This is the fixed part of a drone's outrunner motor: it carries stator and bearings and screws to a round table on the arm. Heights are from the table's face; X points outward along the arm.

- Table: four M3 screws from below on a 32 mm circle, at 45° to X, reaching 4.5 mm up. Wire opening at X −10.5. On each side of X, 5.5 mm air holes at 11 mm radius square to X, and at 18 mm radius at −22, 0 and 22° from square.
- Bearings: two shielded 684 (4 × 9 × 4), outer faces at 0 and 16. The shaft pulls up on the lower one's inner ring, through a shim and a clip under it, for which the table is open.
- Stator: 13.04 mm bore, from 7 to 15, bonded. Its coils hang down to 5.
- Rotor: a 48 mm ring turns above 5.
- Wires: three of 2.4 mm in a 6.7 mm soft bush.

Loads are 29 N of thrust and 0.7 N m, at up to 6,500 rpm. Build 4,000 a year.

Both bearings and the stator must share one axis, so I turn the base from aluminium bar with a central stem, and then drill the holes.

The stem is 13 mm outside and 16 mm high. Inside it are two seats of 8.99 mm, a light press for the bearings' outer rings, with a step of 7.6 mm bore between them. Thrust pulls the lower bearing up against that step, so the 29 N goes into solid metal and not into the press fit. A 14.2 mm ledge at 7 mm height sets the stator.

The flange is 4.5 mm thick, which stays 0.5 mm under the coils and the turning ring and gives the M3 screws their full 4.5 mm of thread. At 47 mm across it stays inside the rotor's outline.

A 6.5 mm hole grips the wires' bush. Eight 5.5 mm holes continue those of the table and let 190 mm² of air into the windings. The piece is anodised with threads and bearing seats masked.

The model, in CadQuery:

```python
"""Motor base. Two bearing seats with a step between them, inside the stem that carries the stator. The lower bearing lies flush, so the clip under it goes on from the side."""

import math

import cadquery as cq

ARM_ANGLES = (225, 315, 45, 135)
MOTOR_PCD, WIRE_R, WIRE_HOLE = 32, 10.5, 6.5  # four M3 on a 32 mm circle, so that their heads and the key pass beside the tube
BASE_D, BASE_T, LEDGE_D, STEM_D, STEM_TOP, STEP_D = 47, 4.5, 14.2, 13, 16, 7.6
BEARING_D, BEARING_W, BEARING_Z, SEAT_FIT = 9, 4, (0, 12), 0.01  # 684, 4 x 9 x 4
STATOR_Z = 7
BASE_VENT_D, BASE_VENT_SPOTS = 5.5, [(11, 0), (18, -22), (18, 0), (18, 22)]  # radius, and degrees from square to the tube, on each side of it


def turned(outline):
    """Revolves (radius, height) corners about Z."""
    return cq.Workplane("XZ").polyline(outline).close().revolve(360, (0, 0, 0), (0, 1, 0))


def on_arm(r, aside, angle=45):
    """The point (r, aside), turned about Z by an angle in degrees."""
    c, s = math.cos(math.radians(angle)), math.sin(math.radians(angle))
    return (r * c - aside * s, r * s + aside * c)


MOTOR_SCREWS = [on_arm(MOTOR_PCD / 2, 0, angle) for angle in ARM_ANGLES]
BASE_VENTS = [on_arm(r, 0, side + angle) for side in (90, 270) for r, angle in BASE_VENT_SPOTS]

seat, low, high = (BEARING_D - SEAT_FIT) / 2, BEARING_Z[0] + BEARING_W, BEARING_Z[1]
base = turned([(seat + 0.3, 0), (BASE_D / 2 - 1, 0), (BASE_D / 2, 1), (BASE_D / 2, BASE_T), (LEDGE_D / 2, BASE_T), (LEDGE_D / 2, STATOR_Z), (STEM_D / 2, STATOR_Z), (STEM_D / 2, STEM_TOP - 0.4),
               (STEM_D / 2 - 0.4, STEM_TOP), (seat + 0.3, STEM_TOP), (seat, STEM_TOP - 0.3), (seat, high), (STEP_D / 2, high), (STEP_D / 2, low), (seat, low), (seat, 0.3)])

holes = (
    cq.Workplane("XY")
    .pushPoints(MOTOR_SCREWS).circle(1.5).extrude(STEM_TOP)
    .pushPoints([(-WIRE_R, 0)]).circle(WIRE_HOLE / 2).extrude(STEM_TOP)
    .pushPoints(BASE_VENTS).circle(BASE_VENT_D / 2).extrude(STEM_TOP)
)

result = base.cut(holes)
```
